One coil sits on each of twelve stator teeth, 96,000 a year, and four in series make a phase that carries 7.7 A continuously and 26 A for a second. It is wound on a plastic core 7.6 mm wide and 54.9 mm long with R1.2 corners, between flanges at 23.2 and 31.7 mm from the motor's axis. The next coil lies at 30°, with a 0.25 mm separator between. A phase should have 80 turns and about 0.25 ohm. Both ends must run rearward 32.3 mm from the motor's axis, measured along the tooth, one 4.3 mm to one side of the tooth's middle and the other 6.1 mm to the other side. They lie in 1 mm slots in posts on the outer flange, and go through 1.3 mm holes in a board that lies from 6 to 7.6 mm behind the 52.5 mm stack. The rear end turns must keep well clear of that board.

Eighty turns a phase means 20 turns a coil, and the slot decides the wire. Copper of 0.95 mm, 1.04 mm over its grade 2 enamel, fits eight times between the flanges: 8.3 of 8.5 mm.

The turns lie in three nested layers, each wire in the valley of the layer below: eight, seven and five wires on one side of the tooth, seven, seven and six on the other. The top layer stops short of the narrow inner end, where the next coil comes closest. About 0.8 mm then remains between neighbours for the separator.

Four coils of about 2.7 m give 4 × 0.0172 × 2.7/0.71 = 0.26 ohm.

Every step to the next turn is made at the front end. The rear end turns therefore stay flat, 4 mm high, and leave 2 mm to the board. Both ends jog out to their holes and stand 0.8 mm beyond the board for soldering.

The part in FreeCAD (millimetres):

```python
"""Stator coil. X runs out along the tooth, from the motor's axis; Z = 0 is the middle of the stack, and Z points to the front end."""

import math
import FreeCAD as App
import Part
from FreeCAD import Vector

LAMINATION_T, LAYERS = 0.35, 150
STACK_L = LAMINATION_T * LAYERS
TOOTH_ROOT = 22.4
BOBBIN_L = 10.1
BOBBIN_REAR = 6
BOBBIN_CORE_W = 7.6
BOBBIN_CORNER_R = 1.2
WIRE_D, WIRE_PITCH = 0.95, 1.04  # the wire is drawn bare, at the pitch of its grade 2 enamel
WINDING = (range(14, -1, -2), range(1, 14, 2), range(14, 3, -2))  # places of each layer in half pitches, in the order wound: 20 turns, nested
TAIL_X, TAIL_BEND, START_JOG, FINISH_JOG = 32.3, 1.5, (0.4, 2), 3.4  # both wire ends step out into slots in the bobbin's posts
RING_T = 1.6
WIRE_OVER = 0.8
WIRE_FROM, LAYER_STEP = TOOTH_ROOT + BOBBIN_L / 2 - WINDING[0][0] * WIRE_PITCH / 4, WIRE_PITCH * math.cos(math.radians(30))
TURNS = [(WIRE_FROM + place * WIRE_PITCH / 2, (BOBBIN_CORE_W + WIRE_PITCH) / 2 + layer * LAYER_STEP, layer) for layer, places in enumerate(WINDING) for place in places]
COIL_START, COIL_FINISH = (TAIL_X, TURNS[0][1]), (TAIL_X, -TURNS[-1][1])


def coil_corners():
    """The wire's corners (x, y, z, radius), in the order wound. It moves on at the front end, where each layer climbs over the last."""
    end, straight = STACK_L / 2, BOBBIN_CORE_W / 2 - BOBBIN_CORNER_R
    tail, (first_x, first_y, _), (last_x, last_y, _) = -end - BOBBIN_REAR - RING_T - WIRE_OVER, TURNS[0], TURNS[-1]
    corners = [(*COIL_START, tail, 0), (*COIL_START, -end - START_JOG[1], TAIL_BEND), (first_x, first_y, -end - START_JOG[0], TAIL_BEND)]
    for (x, y, layer), (next_x, next_y, next_layer) in zip(TURNS, TURNS[1:]):
        front, bend = end + first_y - straight + (layer + next_layer) * WIRE_PITCH, next_y - straight
        corners += [(x, y, front, y - straight), (next_x, -next_y, front, bend), (next_x, -next_y, -end - bend, bend), (next_x, next_y, -end - bend, bend)]
    return [*corners[:-2], (last_x, -last_y, -end - FINISH_JOG, TAIL_BEND), (*COIL_FINISH, -end - FINISH_JOG, TAIL_BEND), (*COIL_FINISH, tail, 0)]


def rounded_wire(corners):
    """A wire of straight lines through the corners, with an arc of its own radius at each inner corner."""
    points = [Vector(*corner[:3]) for corner in corners]
    edges, start = [], points[0]
    for before, point, after, corner in zip(points, points[1:], points[2:], corners[1:]):
        radius = corner[3]
        back, ahead = (before - point).normalize(), (after - point).normalize()
        half = back.getAngle(ahead) / 2
        setback = radius / math.tan(half)
        arc_start, arc_end = point + back * setback, point + ahead * setback
        arc_middle = point + (back + ahead).normalize() * (radius / math.sin(half) - radius)
        edges += [Part.LineSegment(start, arc_start).toShape(), Part.Arc(arc_start, arc_middle, arc_end).toShape()]
        start = arc_end
    edges.append(Part.LineSegment(start, points[-1]).toShape())
    return Part.Wire(edges)


corners = coil_corners()
wire = rounded_wire(corners)
profile = Part.Wire([Part.makeCircle(WIRE_D / 2, Vector(*corners[0][:3]), Vector(0, 0, 1))])
coil = wire.makePipeShell([profile], True, False)

result = coil
Part.show(result)
```
